Please design the fold-down air inlet on the front of a cabinet filter fan. Datum: centre of the front face, y up, z inward, mm.

- It shuts flush between two side covers. Their edges are arcs of radius 620, at x ±83.8 at mid-height. Front height is 201.
- It turns on seats 3.0 wide in the covers, at y -97.5, z 2.5, ending at x ±81.7.
- The housing's flange, front at z 4, closes these seats from behind. Its tray takes the back of the inlet, with roof and floor at y ±85.5, or ±83.5 beyond x ±71.2.
- It opens 45° and rests on the covers' backs (z 2), inboard of legs at x ±82.5. 20 N may press on its top edge.
- Keeper bars at x ±29.5, y 81.1 to 82.3, z 11 to 14, with openings 10.8 wide above them, hold it shut. A pull of 25 N at most frees it.
- A soft filter behind, front at z 17, needs pressing back by 3 to 5.
- It sheds splashes, carries a 29 x 9 name label and meets UL 94 V-0.

60,000 a year.

Slats, hinge pins and catches in one piece point to injection moulding, in ABS V0.

The slats slope down and outward to shed water. They rise 13.4 mm on a 14.4 mm pitch, and the 1 mm between them lets the mould halves meet with no slides. Two 1.5 mm webs tie the slats together and reach z 20.5, pressing the filter back 3.5 mm.

The pins are 2.8 mm thick and end 0.2 mm short of their seats. Two catch arms, 10 mm wide and 1.5 mm thick at the root, hook 0.9 mm behind the keeper bars. A ramp on each barb lets go under a pull. Slots in the top slat let the mould reach them.

The ramp's length sets that pull. Lifting one arm by 0.9 mm takes 3 × 2300 MPa × 2.54 mm⁴ × 0.9 / 14³ = 5.7 N. The ramp is 2.0 mm long and stands at 25.4° to the pull, so with a friction of 0.3 the two need 2 × 5.7 × tan(25.4° + 16.7°) = about 10 N, and at 0.6 about 17 N, within the limit of 25 N. With a ramp of only 0.7 mm, at 53.6° and on an arm 1.3 mm shorter that takes 7.7 N, they would need about 43 N at 0.3, 18 N over the limit, and nearly lock at 0.6. The arms end at z 18.3, so their tips press 1.3 mm into the soft filter.

At 45° two lugs meet the covers about 24 mm from the pivot. The 20 N then puts 20 × 198 / 24 / 2 = 83 N on each, so three ribs under each end of the sill lead it to the pin. A raised plate has a 29.5 x 10 mm field for the label.

CAD program (FreeCAD, mm):

```python
"""Louvre."""

import math
import FreeCAD as App
import Part
from FreeCAD import Vector

WALL = 2
DRAFT = 0.6
PLAY = 0.2
FACE = 100.5
HALF = 101
SKIRT = 1.5
SKIRT_Z = 5.5
SEAM = 83.4
SEAM_R = 620
WINDOW, CHEEK = 82.5, 1.4
SLATS, SLAT_PITCH, TOP_SLAT = 11, 14.4, 71.5
SLAT_RISE, SLAT_Z, TOP_SLAT_Z, HEEL_Z = 13.4, 18, 10, 1.8
BADGE_Y, BADGE_Z, FIELD_W, FIELD_H = 94, -1.2, 29.5, 10
BADGE = (0, 19.3, 18, 86.7), (BADGE_Z, 18, 16.2, 87.6)  # z, half widths below and above, lower edge
PIVOT_Y, PIVOT_Z, PIVOT_D, PIVOT_L, PIVOT_END = -97.5, 2.5, 2.8, 20, 81.5
BRACES, BRACE_X, BRACE_PITCH, BRACE_Z = 3, 66.5, 3.5, 11
OPEN, HORN_T, HORN_Z, HORN_H, HORN_END = 45, 3, 22, 4.6, 82
WEB_X, WEB_T, WEB_Z = 19, 1.5, 20.5
CATCH_X, CATCH_SLOT = 29.5, 15
CATCH_W, CATCH_T, CATCH_BARB, CATCH_RAMP = 10, 1.5, 0.9, 2.0  # a much shorter ramp would need over 25 N
KEEPER_OUT = 82.3
KEEPER_Z = 14
FLANGE = 98.5
FLANGE_Z = 4
SEAL_Z = 6.5
TRAY, TRAY_Z = 87.5, 33
TONGUE_X = 73.2
GRID = 152
ROOM, STEP = TRAY - WALL, TONGUE_X - WALL
SLAT_YS = [TOP_SLAT - SLAT_PITCH * k for k in range(SLATS, -1, -1)]
HORN = [(-WINDOW - 0.5, FLANGE_Z), (-WINDOW - 0.25, HORN_Z), (-WINDOW + HORN_H + 1, HORN_Z), (-WINDOW + 8, SLAT_Z)]
LOUVRE_BACK = [(-FACE - 0.2, WALL), (PIVOT_Y - 2, WALL), (PIVOT_Y, FLANGE_Z), *HORN, (WINDOW - 0.5, SLAT_Z),
               (WINDOW + 0.5, FLANGE_Z), (FLANGE + 0.3, FLANGE_Z), (FLANGE + 0.4, SKIRT_Z), (HALF, SKIRT_Z)]
ZIGZAG = [(y + dy, z) for y in SLAT_YS for dy, z in ((0, HEEL_Z), (4.4, 3), (11.8, 12), (SLAT_RISE, SLAT_Z))][1:-2]
ZIGZAG += [(WINDOW - 0.5, TOP_SLAT_Z), (WINDOW, WALL)]


def bar(outline, width, x=0):
    """A (y, z) outline drawn out to a width, centred on x."""
    points = [Vector(x - width / 2, y, z) for y, z in outline]
    return Part.Face(Part.makePolygon(points + points[:1])).extrude(Vector(width, 0, 0))


def block(w, h, z0, z1, x=0, y=0, draft=DRAFT):
    """A block that is w x h at z0 and narrows toward z1."""
    rise = abs(z1 - z0)
    inset = rise * math.tan(math.radians(draft))
    part = Part.makeWedge(-w / 2, 0, -h / 2, inset - h / 2, inset - w / 2,
                          w / 2, rise, h / 2, h / 2 - inset, w / 2 - inset)
    part.Placement = App.Placement(Vector(x, y, z0), App.Rotation(Vector(1, 0, 0), 90 if z1 > z0 else -90))
    return part


def barrel(half, draft=DRAFT):
    """The room between the two bowed seams, widening inward by its draft."""
    side = Part.makeCylinder(SEAM_R, 2 * TRAY_Z, Vector(0, 0, -TRAY_Z))
    side.rotate(Vector(0, 0, 0), Vector(0, 0, 1), 90)  # keeps the cylinder's own seam edge off the bow
    side.translate(Vector(half - SEAM_R, 0, 0))
    side.rotate(Vector(half, 0, 0), Vector(0, 1, 0), draft)
    return side.common(side.rotated(Vector(0, 0, 0), Vector(0, 0, 1), 180))


def catch():
    """An arm whose barb lies behind a keeper; the ramp sets the pull at which it lets go."""
    under, crest, tip = KEEPER_OUT + 0.05, KEEPER_OUT - CATCH_BARB, KEEPER_Z + CATCH_RAMP + 2.3
    arm = bar([(WINDOW, WALL), (under, KEEPER_Z), (crest, KEEPER_Z + CATCH_RAMP), (crest, KEEPER_Z + CATCH_RAMP + 0.5),
               (WINDOW + 0.2, tip), (WINDOW + CATCH_T - 0.45, tip), (WINDOW + CATCH_T, WALL)], CATCH_W + 1)
    return arm.common(block(CATCH_W, 10, WALL, tip, y=WINDOW))


def louvre_hollow(cheek):
    """The room behind the slats, the two bands and the name plate."""
    lip = HALF - SKIRT
    hollow = bar([(-HALF, WALL), (-WINDOW - 1.5, WALL), *ZIGZAG, (lip - 0.3, WALL), (lip, SKIRT_Z),
                  (lip, HORN_Z + 1), (-HALF, HORN_Z + 1)], 2 * HALF)
    hollow = hollow.common(barrel(SEAM - cheek))
    return hollow.fuse(block(FIELD_W + 6, FIELD_H + 2, WALL, 1.2, y=BADGE_Y - 1, draft=30))


def catch_slot(x):
    """The slot in the top slat, in front of a catch."""
    return bar([(WINDOW - 1.5, WALL), (WINDOW, WALL), (KEEPER_OUT + 0.05, KEEPER_Z),
                (KEEPER_OUT, KEEPER_Z + 1), (WINDOW - 1.35, KEEPER_Z + 1)], CATCH_SLOT, x)


def fillet_polyline(outline, radius):
    """The edges of an open (y, z) line at x = -HALF, with its corners rounded."""
    points = [Vector(-HALF, y, z) for y, z in outline]
    edges, start = [], points[0]
    for before, corner, after in zip(points, points[1:], points[2:]):
        back, ahead = (before - corner).normalize(), (after - corner).normalize()
        angle = back.getAngle(ahead) / 2
        enter = corner + back * (radius / math.tan(angle))
        leave = corner + ahead * (radius / math.tan(angle))
        middle = corner + (back + ahead).normalize() * (radius / math.sin(angle) - radius)
        edges += [Part.LineSegment(start, enter).toShape(), Part.Arc(enter, middle, leave).toShape()]
        start = leave
    return edges + [Part.LineSegment(start, points[-1]).toShape()]


def slats():
    """Slats that shed water outward; the top one ends under the band, the lowest is the sill."""
    top = [(0, 0.2), (3.7, 1.2), (12.6, 11.5), (SLAT_RISE, SLAT_Z)]
    under = [(0, HEEL_Z), (2.6, 2.7), (10.9, 12.3), (SLAT_RISE - 1.8, SLAT_Z)]
    edges = fillet_polyline(top, 5) + fillet_polyline(under, 3.2)
    for end in (0, -1):
        edges.append(Part.LineSegment(Vector(-HALF, *top[end]), Vector(-HALF, *under[end])).toShape())
    section = Part.Face(Part.Wire(Part.sortEdges(edges)[0]))
    slat = section.extrude(Vector(2 * HALF, 0, 0))
    row = Part.makeCompound([slat.translated(Vector(0, y, 0)) for y in SLAT_YS])
    row = row.common(bar([(-ROOM, 0), (WINDOW, 0), ZIGZAG[-1], ZIGZAG[-2], (TOP_SLAT, TOP_SLAT_Z), (TOP_SLAT, HORN_Z),
                          (-ROOM, HORN_Z)], 2 * HALF))
    return row.common(barrel(SEAM - CHEEK / 2))


def stop_lug():
    """A lug on the horn behind the sill; when the louvre is open it lies on the back of a side cover, beside its leg."""
    turn = math.radians(OPEN)
    low, high = [(y, PIVOT_Z + (y - PIVOT_Y) * math.tan(turn) + (WALL - PIVOT_Z) / math.cos(turn))
                 for y in (-WINDOW - 0.2, -WINDOW + HORN_H)]
    return bar([low, high, (high[0], HORN_Z), HORN[1]], 5, HORN_END - 2.5)


def brace():
    """A ribbed box under the end of the sill, which leads the stop's load from the horn to the pivot."""
    back = PIVOT_Z + PIVOT_D / 2 - 0.05
    ribs = Part.makeCompound([block(CHEEK, 40, WALL, BRACE_Z, BRACE_X + BRACE_PITCH * (k - (BRACES - 1) / 2), -WINDOW)
                              for k in range(BRACES)])
    ribs = ribs.common(bar([(PIVOT_Y, WALL), (PIVOT_Y, back), (0.4 - ROOM, back), (0.7 - ROOM, ZIGZAG[1][1]),
                            ZIGZAG[1], ZIGZAG[0], (-WINDOW - 1, WALL)], 2 * HALF))
    return ribs.fuse([block(CHEEK, -PIVOT_Y - WINDOW - 1, WALL, back, STEP + 1.8, (PIVOT_Y - WINDOW - 1) / 2),
                      block(14, CHEEK, back, BRACE_Z, BRACE_X + BRACE_PITCH, 0.2 - WINDOW)])


window = bar([(-WINDOW, -1), *ZIGZAG, (WINDOW, -1)], 2 * HALF)
window = window.common(barrel(SEAM - CHEEK - 0.05, -DRAFT))
# The webs tie the slats, press the mat on its seat, and bear under the tray's roof against the catches' lift
webs = Part.makeCompound([block(WEB_T, 2 * HALF, 1.5, HORN_Z, s * WEB_X) for s in (-1, 1)])
sill, roof = SLAT_YS[0] + SLAT_RISE - 1.5, ROOM - PLAY / 2
webs = webs.common(bar([(sill, 0), (roof, 0), (roof - 0.05, SEAL_Z), (roof - 0.7, TOP_SLAT_Z + 2.5),
                        (GRID / 2 + 4, WEB_Z), (sill + 0.3, WEB_Z)], 2 * HALF))
horns = bar([*HORN, ZIGZAG[1], ZIGZAG[0]], 2 * HALF).cut(barrel(SEAM - HORN_T))
stop = [stop_lug(), brace()]

louvre = bar([(FACE, 0), (-FACE, 0), *LOUVRE_BACK], 2 * HALF)
louvre = louvre.cut(louvre_hollow(CHEEK))
louvre = louvre.fuse([webs, horns])
louvre = louvre.common(barrel(SEAM))
louvre = louvre.cut(window)
louvre = louvre.fuse(slats())
louvre = louvre.fuse(stop + [part.mirror(Vector(0, 0, 0), Vector(1, 0, 0)) for part in stop])
outlines = []
for z, foot, head, y in BADGE:  # raised name plate with a sunk field
    outlines.append(Part.makePolygon([Vector(-foot, y, z), Vector(foot, y, z), Vector(head, FACE + z / 6, z),
                                      Vector(-head, FACE + z / 6, z), Vector(-foot, y, z)]))
louvre = louvre.fuse(Part.makeLoft(outlines, True, True))
louvre = louvre.cut(block(FIELD_W, FIELD_H, BADGE_Z, BADGE_Z + 0.4, y=BADGE_Y))
for s in (-1, 1):
    louvre = louvre.cut(catch_slot(s * CATCH_X))
    louvre = louvre.fuse(catch().translated(Vector(s * CATCH_X, 0, 0)))
    pivot = Part.makeCylinder(PIVOT_D / 2, PIVOT_L,
                              Vector(s * (PIVOT_END - PIVOT_L / 2) + PIVOT_L / 2, PIVOT_Y, PIVOT_Z), Vector(-1, 0, 0))
    louvre = louvre.fuse(pivot)

result = louvre.removeSplitter()
Part.show(result)
```
